A steered wheel's carrier plate needs an arm above and below the wheel centre to reach its vertical pivot. Take the pivot axis as datum. The carrier plate's face is 110 mm outboard and 290 mm wide. A flanged bronze bush, 55 mm outside and 25 mm long, is pressed into the arm. The arm and the bush's 4.5 mm flange share 30 mm of height.

At 35.5° of steering, the arm must land flat on a stop screw's head. Seen from the axle, that head's face is 92 mm inboard, centred 80 mm to one side of the axis.

A bump pushes the upper arm up with 42 kN at the pivot and sideways with 33 kN. The steering cylinder can press each arm on its stop with up to 38 kN. Yearly need: 400.

The upward push governs. At the carrier plate it gives 42 kN × 110 mm = 4.6 kN m. A root 195 mm wide and 25 mm thick sees 230 MPa. At 20 mm it would see about 355 MPa, above the 345 MPa at which S355 of that thickness yields. The 25 mm also matches the bush's length and leaves 0.5 mm above its flange.

The outline is laser-cut, with a 50 mm radius around the pivot. That leaves 22.5 mm of steel beside the bush, or about 30 MPa under the sideways load.

One flank carries a heel with about 36 mm of flat. It is angled to lie flat on the stop screw at 35.5°, so the screw's head is pressed squarely and not on an edge.

A laser-cut hole is too rough for a press fit, so the 55 mm seat is bored afterwards. Four 6.5 mm holes clamp the plate for that cut.

CAD program (build123d, mm):

```python
"""Knuckle ear."""

import math
from build123d import *

Z = Vector(0, 0, 1)
CUT = Mode.SUBTRACT
KINGPIN_X = 570
INNER_LOCK = 35
BEAM_HALF = 435
WEB_T = 20
WEB_FACE = BEAM_HALF + WEB_T - KINGPIN_X
KNUCKLE_IN = 110
EAR_T = 25
EAR_R = 50
BUSH_OD = 55
EAR_CLAMPS, CLAMP_HOLE = [(80, -50), (80, 75), (-5, 95), (80, 12)], 6.5  # hold the ear for boring
STOP_Y = 80
STOP_OUT = 13
HEX = {6: (10, 4), 8: (13, 5.3), 10: (16, 6.4), 12: (18, 7.5), 16: (24, 10), 20: (30, 12.5), 24: (36, 15)}


def rounded_path(points, radii, closed=False):
    """Lines through the points, with an arc in each corner that has a radius."""
    corners = []
    for k, (here, r) in enumerate(zip(points, radii)):
        if not r or not closed and k in (0, len(points) - 1):
            corners.append([here])
            continue
        back, on = (points[k - 1] - here).normalized(), (points[(k + 1) % len(points)] - here).normalized()
        half = math.radians(back.get_angle(on)) / 2
        corners.append([here + back * (r / math.tan(half)), here + (back + on).normalized() * (r / math.sin(half) - r), here + on * (r / math.tan(half))])
    edges = []
    for k, corner in enumerate(corners):
        if (k or closed) and (corners[k - 1][-1] - corner[0]).length > 1e-6:
            edges.append(Edge.make_line(corners[k - 1][-1], corner[0]))
        if len(corner) == 3:
            edges.append(Edge.make_three_point_arc(*corner))
    return Wire(edges)


def outline(points, plane=Plane.XY):
    """A sketch from corners (u, v) or (u, v, radius)."""
    return Face(rounded_path([plane.from_local_coords(p[:2]) for p in points], [p[2] if len(p) > 2 else 0 for p in points], closed=True))


def rod(start, way, length, d, mode=Mode.ADD):
    add(Solid.make_cylinder(d / 2, length, Plane(Vector(start), z_dir=way)), mode=mode)


def bore(start, way, length, d):
    rod(start, way, length, d, CUT)


def pierce(spots, d, depth=8):
    add([Solid.make_cylinder(d / 2, 2 * depth, Plane(spot).offset(-depth)) for spot in spots], mode=CUT)


# the heel lies flat on the stop bolt half a degree past full lock
heel = [Vector(WEB_FACE + STOP_OUT + HEX[16][1], STOP_Y + step).rotate(Axis.Z, -INNER_LOCK - 0.5) for step in (22, -20)]
with BuildPart() as part:
    with BuildSketch():
        Circle(EAR_R)
        add(outline([(-15, 3 - EAR_R), (KNUCKLE_IN, -85), (KNUCKLE_IN, 110), *[(p.X, p.Y, 6) for p in heel], (1 - EAR_R, 5)]))
    extrude(amount=EAR_T)
    bore((0, 0, 0), Z, EAR_T, BUSH_OD)
    pierce([Pos(*spot) for spot in EAR_CLAMPS], CLAMP_HOLE, EAR_T)

result = part.part
```
